A small drone meets walls and ground nose first. Each of its two upright nose plates, 2 mm thick, needs a soft edge that the pilot can replace without tools.

- Plate edge from the side, in mm, x to the rear, y up from the floor: (−42, 1), (−54.4, 1) radius 2.5, (−60.3, 10.9) radius 13, (−62.0, 20.0) radius 13, (−60.9, 28.1) radius 3.5, (−47.4, 32.9) radius 2.5, then falling at 30° to the rear.
- Behind x = −41.5 the plate's foot drops to the floor, y = 0.
- A canopy's rim starts at x = −44.7 on the top edge.
- A camera tilts on the plate's inner side about (−45, 18). At 0.9 mm in from the plate's face, its edge sweeps a radius of 15.48.
- It must stay on through knocks of 50 N.
- 6,000 a year; grass, dust, sun.

TPU is soft enough to cushion and to stretch over the plate, and it moulds at this volume. The piece is a channel that follows the plate's edge. Its slot is 1.8 mm wide on a 2 mm plate, so it pinches by 0.2 mm, and it covers 1.5 mm of each face.

Pinch alone would let it slide off forward. The channel therefore runs on round the top corner to x = −45.6 and hooks over it, short of the canopy. Below, it ends at x = −42, ahead of the plate's foot. There is 1 mm of TPU ahead of the edge, which brings the underside level with the foot.

The lips are 1 mm thick. The inner one reaches up to y = 2.5 and the camera comes down to 2.52, so it may rub there; a soft lip gives way. The outer edges are rounded at 0.7 mm.

The part in build123d (millimetres):

```python
"""Nose bumper. A soft channel that pinches the plate and hooks over its top corner. Drawn flat, about the plate's middle."""

import math
from build123d import *

SOFT_GRIP = 0.2
NOSE_T = 2
NOSE_OUTLINE = [(-36, 0, 0), (-55, 0, 3.5), (-61.2, 10.5, 14), (-63, 20, 14), (-61.8, 28.8, 4.5), (-47.3, 34, 3.5), (-36, 27.5, 0)]  # x, y, radius
BUMPER_EDGE, BUMPER_BAND, BUMPER_LIP, BUMPER_ENDS = 1, 2.5, 0.9, (-42, -45.6)


def rounded(corners):
    """A face through corners (u, v, radius)."""
    points, arcs = [Vector(u, v) for u, v, _ in corners], []
    for k, (p, (_, _, r)) in enumerate(zip(points, corners)):
        a, b = (points[k - 1] - p).normalized(), (points[(k + 1) % len(points)] - p).normalized()
        half = math.acos(a.dot(b)) / 2
        arcs.append((p + a * (r / math.tan(half)), p + (a + b).normalized() * (r / math.sin(half) - r), p + b * (r / math.tan(half))) if r else (p, p))
    edges = []
    for arc, following in zip(arcs, arcs[1:] + arcs[:1]):
        edges += [Edge.make_three_point_arc(*arc)] if len(arc) == 3 else []
        edges += [Edge.make_line(arc[-1], following[0])] if (arc[-1] - following[0]).length > 1e-6 else []
    face = Face(Wire(edges))
    return face if face.normal_at().Z > 0 else -face


def nose_profile(inset=0):
    """The bumper's outline from the side, set in by inset."""
    face = rounded(NOSE_OUTLINE)
    return Face(face.outer_wire().offset_2d(-inset)) if inset else face


def bumper_reach():
    """The part of the nose that the bumper wraps."""
    lower, upper = BUMPER_ENDS
    return rounded([(-70, -5, 0), (lower, -5, 0), (lower, 10, 0), (upper, 20, 0), (upper, 40, 0), (-70, 40, 0)])


with BuildPart() as bumper:
    with BuildSketch():
        add(nose_profile())
        add(nose_profile(BUMPER_BAND), mode=Mode.SUBTRACT)
    extrude(amount=NOSE_T / 2 + BUMPER_LIP, both=True)
    fillet([edge for face in bumper.faces().filter_by(Plane.XY) for edge in face.outer_wire().edges() if edge.center().X < -37], 0.7)
    extrude(nose_profile(BUMPER_EDGE), amount=(NOSE_T - SOFT_GRIP) / 2, both=True, mode=Mode.SUBTRACT)
    extrude(bumper_reach(), amount=5, both=True, mode=Mode.INTERSECT)

result = bumper.part
```
